- Body of a small exhaust silencer, one for each cylinder of a 157 cc two-stroke twin in a drone.
- Datum: the exhaust port's axis, at the outer face of its gasket.
- Inlet pipe: 25 mm outside, on that axis. Tailpipe: also 25 mm, leaves away from the engine, 48 mm nearer the engine's mid-plane.
- The mid-plane is 68 mm from the port's axis; the other silencer mirrors this one there. They must not touch when hot.
- Port screws: 33 mm either side of the axis, heads 8.5 mm across, reaching 9.8 mm out from the gasket face. A key needs a straight way to them.
- A baffle is welded in between the pipes, and a 1.2 mm disc closes each end.
- 350 °C, 0.2 bar. 200 a year.

At 0.2 bar the gas pushes on an end with only about 45 N, so heat and weight decide. I take thin 304 tube, 56 × 1.2 mm, which stands 350 °C and welds easily to pipes and discs.

The port screws limit the diameter. Their heads begin 28.75 mm from the axis, and the can's radius is 28 mm, so a key passes beside it.

The length is 82 mm. Each pipe hole keeps 4.4 mm to the nearer end for welding, and there are at least 10 mm between each hole and the baffle. With the discs on, the two cans stand 3.6 mm apart. Heated by 330 °C, a can grows about 0.5 mm, so they stay clear.

The tube is sawn, and both pipe holes are drilled in a jig, on opposite sides. They are 25.2 mm, since 25 mm, the pipes' own size, would leave no play to push a pipe in. No forming is needed.

The model, in CadQuery:

```python
"""Silencer can. The origin is its middle, 35 mm out from the gasket's outer face and 24 mm from the port's axis toward the engine's mid-plane; x points away from the engine, y away from the mid-plane."""

import cadquery as cq

PORT_Y = 68
PIPE_D = 25
PIPE_HOLE_D = PIPE_D + 0.2  # play to push a pipe in
CAN_Y = 44
CAN_D = 56
CAN_WALL = 1.2
CAN_L = 82
CAN_PORTS = [(PORT_Y - CAN_Y, -1), (CAN_Y - PORT_Y, 1)]


can = (
    cq.Workplane("XZ")
    .circle(CAN_D / 2)
    .circle(CAN_D / 2 - CAN_WALL)
    .extrude(CAN_L / 2, both=True)
)
for y, way in CAN_PORTS:
    can = can.cut(
        cq.Workplane("YZ").center(y, 0).circle(PIPE_HOLE_D / 2).extrude(way * CAN_D)
    )

result = can
```
